- Foot of an upright guide post in a test head manipulator; it joins the post to the machine's base.
- Datum: centre of the post, x along its wide side, z = 0 on the base's milled seat.
- Post above: box tube 152.4 × 50.8 mm, wall 4.76 mm, centred.
- Base below: a milled recess 170 × 112 mm with 10 mm corners. It has M12 threads at x ±50, y ±41 and 10 mm dowel holes at x ±50, y 0.
- At one of the two places an M16 levelling stud comes up through the base at y = 10.7 and rises 47 mm above the seat.
- Load: a moment of up to 1.9 kN m that tips the post along x. The lifted weight does not pass through here.
- The post must stand square to the seat.
- Indoors, dry. 120 a year.

The sole has to turn a tipping moment into screw forces and stand the post square. With screws 100 mm apart along x, the moment gives 1.9 kN m / 0.1 m = 19 kN, or 9.5 kN on each of two screws.

It is a laser-cut S235 plate, 166 × 108 mm, which leaves 2 mm all round in the recess. S235 welds readily to the tube. The screws stand 15.6 mm outside the tube's face, so the plate bends there. At 18 mm thick it sees only some 60 MPa, and the screw heads still clear the tube by 6.6 mm for the weld.

Welding pulls the plate, so its underside is faced and the two dowel holes are reamed after the post is welded on. A 41 mm hole in the middle passes the levelling stud with 1.8 mm to spare. Both posts can then use the same sole.

CAD program (CadQuery, mm):

```python
"""Post sole."""

import cadquery as cq

CLEAR = {3: 3.4, 4: 4.5, 5: 5.5, 6: 6.6, 8: 9, 10: 11, 12: 13.5, 16: 17.5, 20: 22}  # ISO 273 clearance holes
SOLE_W, SOLE_L, SOLE_H, SOLE_R, SOLE_DOWEL_D = 166, 108, 18, 8, 10
SOLE_BOLTS, SOLE_DOWELS = [(s * 50, t * 41) for s in (-1, 1) for t in (-1, 1)], [(s * 50, 0) for s in (-1, 1)]

result = (
    cq.Workplane("XY")
    .box(SOLE_W, SOLE_L, SOLE_H, centered=(True, True, False))
    .edges("|Z")
    .fillet(SOLE_R)
    .faces(">Z")
    .workplane(origin=(0, 0, SOLE_H))
    .tag("top")
    .pushPoints(SOLE_BOLTS)
    .hole(CLEAR[12])
    .workplaneFromTagged("top")
    .pushPoints(SOLE_DOWELS)
    .hole(SOLE_DOWEL_D)
    .workplaneFromTagged("top")
    .hole(41)  # passes the levelling stud that comes up under one of the two posts
)
```
